- Carries a track's drive sprocket on a gearmotor shaft.
- Datum: the sprocket's middle plane on the shaft axis, + outboard.
- Shaft: 12 mm, from a 15 mm shoulder at -6 to its end at +17, with an M4 thread in the end. Its 4 mm key runs from -3 to +15 and stands 1.5 mm out of the shaft.
- Sprocket: plate from -6 to +6, bore 24 mm, six M4 threads on a 38 mm circle.
- Belt: drive bars sweep round the hub at radius 28.5 and above, out to +15.
- Load: 10 N m peak, both ways, and the belt's 262 N pull.
- It must come off for a change of sprocket. Mud and damp.
- Two in each robot, 200 a year.

The sprocket is only 12 mm thick, short for a keyed bore under 10 N m that reverses. This hub gives the shaft 24 mm of bore, half of it inside the sprocket.

It is turned from 6061-T6. A 23.96 mm spigot centres the sprocket, and a 50 mm flange, 12 mm thick, takes six M4 screws. The flange clears the belt's bars by 3.5 mm all round.

The key presses with 10 / 0.006 = 1,670 N on 18 x 1.5 mm, or 62 N/mm², which the alloy stands well. The keyway is broached right through, 1.8 mm deep; 4.2 mm of wall is left in the spigot.

The hub's outer face is at +18, 1 mm past the shaft's end. A washer and a screw in the shaft therefore clamp the hub against the shoulder and not the shaft against itself. The bore is reamed to 12.02 mm, so the hub slides off.

CAD program (build123d, mm):

```python
"""Sprocket hub."""

import math
from functools import cache
from build123d import *

CLEAR = {2.5: 2.9, 3: 3.4, 4: 4.5, 5: 5.5, 6: 6.6, 8: 9}
SPROCKET_W = 12
SPROCKET_PCD = 38
SPROCKET_BORE = 24
DRIVE_SHAFT = 12
DRIVE_KEY = 4
KEYWAY = 1.8


def polar(r, angle):
    return r * math.cos(math.radians(angle)), r * math.sin(math.radians(angle))


def circle_of(pcd, count, start=0):
    return [polar(pcd / 2, start + 360 * k / count) for k in range(count)]


def outline(points, plane=Plane.XY):
    """A closed sketch through points; a third number rounds that corner."""
    with BuildSketch() as sketch:
        turn = sum(a[0] * b[1] - a[1] * b[0] for a, b in zip(points, points[1:] + points[:1]))
        Polygon(*[p[:2] for p in (points if turn > 0 else points[::-1])], align=None)
        for x, y, r in [p for p in points if len(p) > 2 and p[2]]:
            fillet(sketch.vertices().sort_by_distance((x, y, 0))[0], r)
    return plane * sketch.sketch


def section(points, edge=0.0):
    """Half section (r, z) of a round piece, with its square outer corners broken by edge."""
    turn = sum(a[0] * b[1] - a[1] * b[0] for a, b in zip(points, points[1:] + points[:1]))
    corners = []
    for before, here, after in zip(points[-1:] + points[:-1], points, points[1:] + points[:1]):
        a, b = Vector(*here[:2]) - Vector(*before[:2]), Vector(*after[:2]) - Vector(*here[:2])
        if edge and len(here) == 2 and here[0] > 0 and a.cross(b).Z * turn > 0 and abs(a.dot(b)) < 1e-9 and min(a.length, b.length) > 2.4 * edge:
            corners += [tuple(Vector(*here) - a.normalized() * edge)[:2], tuple(Vector(*here) + b.normalized() * edge)[:2]]
        else:
            corners.append(here)
    return outline(corners, Plane.XZ)


def drill(points, d, z0, z1, plane=Plane.XY, mode=Mode.SUBTRACT):
    """Holes (or, added, pins) of diameter d at points of plane, between two levels over it."""
    with Locations(*[plane * Pos(x, y, (z0 + z1) / 2) for x, y in points]):
        Cylinder(d / 2, abs(z1 - z0), mode=mode)


def block(x0, x1, y0, y1, z0, z1, mode=Mode.ADD):
    with Locations(((x0 + x1) / 2, (y0 + y1) / 2, (z0 + z1) / 2)):
        Box(abs(x1 - x0), abs(y1 - y0), abs(z1 - z0), mode=mode)


SPROCKET_SCREWS = circle_of(SPROCKET_PCD, 6, 10)
SPROCKET_FACE = SPROCKET_W / 2 + 12


@cache
def make_sprocket_hub():
    w = SPROCKET_W / 2
    with BuildPart() as hub:
        revolve(section([(DRIVE_SHAFT / 2 + 0.01, -w), (SPROCKET_BORE / 2 - 0.02, -w), (SPROCKET_BORE / 2 - 0.02, w), (25, w), (25, SPROCKET_FACE), (DRIVE_SHAFT / 2 + 0.01, SPROCKET_FACE)], 0.5), Axis.Z)
        block(0, DRIVE_SHAFT / 2 + KEYWAY, -DRIVE_KEY / 2, DRIVE_KEY / 2, -w, SPROCKET_FACE, Mode.SUBTRACT)  # keyway to DIN 6885
        drill(SPROCKET_SCREWS, CLEAR[4], w, SPROCKET_FACE)
    return hub.part


result = make_sprocket_hub()
```
